- Joins the left and right arms of one scissor frame and forms the bearing housing for the pivot pin through them.
- Datum: the frame's centreline. The arms are 80 mm wide, centred 265 mm to each side, with 60.3 mm bores. An 8 mm ring is welded outside each arm.
- The next frame's bosses begin 321 mm from the centreline. They turn against this part's bushes and must not rub on steel.
- Bought bushes: 42 mm outside with a press fit, 38.1 mm bore, 60 mm long including a 2 mm flange.
- The 38 mm pin runs right through, from one side of the stack to the other.
- Pin load: up to 180 kN, at worst mostly on one side. Slow swings of about 120 degrees.
- No regreasing. 14,000 a year.

At 14,000 a year this should be one simple turned part. It starts as thick-walled S355 tube, 60 mm outside, which slides into the arms' bores with 0.3 mm of play and is welded there.

It is 636 mm long, so its ends stand 318 mm from the centreline, 5 mm proud of the rings. The bush flange adds 2 mm and leaves 1 mm to the next boss: flange meets boss, and steel never rubs on steel.

Each end has a seat 62 mm deep, turned to 41 mm and bored to 42 mm after welding. The bush goes in 58 mm, so it always stops on its flange. The middle of the bush lies 290 mm out, within the width of the arm, so the pin load passes almost straight into the arm and hardly bends the tube. If one bush took all 180 kN, its pressure would be 180,000 / (38.1 x 60) = 79 MPa.

Between the seats the bore is 40 mm, which keeps it clear of the pin. A short cone joins the two diameters.

Seats turned to their finished 42 mm would not stay true. They lie right under the welds of arm and ring, whose heat can pull a bore in by a tenth of a millimetre, and the pin has only 0.1 mm of play in its bushes. So the seats are turned to 41 mm only, and both are bored in line to 42 H7 after welding. Each mouth has a chamfer, to start the bush straight and to clear the radius under its flange; a sharp mouth could hold the flange off the tube's end, into the 1 mm gap. The chamfer is turned 2 mm x 45 degrees, of which the boring leaves 1.5 mm.

The model, in FreeCAD, with the seats as turned, before welding:

```python
"""Cross tube as turned, before welding, standing along Z with one end at Z = 0; the frame's centreline is at half its length, Z = 318."""

import FreeCAD as App
import Part
from FreeCAD import Vector

BOSS_D = 60
BUSH_D = 42
BUSH_L = 60
CROSS_Y = 318
STOCK = 1  # left on the seats' diameter; they are bored in line to 42 H7 after welding
CHAMFER = 1.5  # what is left of it at the mouth of a bored seat

length = 2 * CROSS_Y

seat, r = BUSH_L + 2, (BUSH_D - STOCK) / 2
mouth = BUSH_D / 2 + CHAMFER
lead = mouth - r  # 45 degrees

profile = Part.makePolygon(
    [
        Vector(mouth, 0, 0),
        Vector(BOSS_D / 2, 0, 0),
        Vector(BOSS_D / 2, 0, length),
        Vector(mouth, 0, length),
        Vector(r, 0, length - lead),
        Vector(r, 0, length - seat),
        Vector(20, 0, length - seat - 0.6),
        Vector(20, 0, seat + 0.6),
        Vector(r, 0, seat),
        Vector(r, 0, lead),
        Vector(mouth, 0, 0),
    ]
)
result = Part.Face(profile).revolve(Vector(0, 0, 0), Vector(0, 0, 1), 360)

Part.show(result)
```
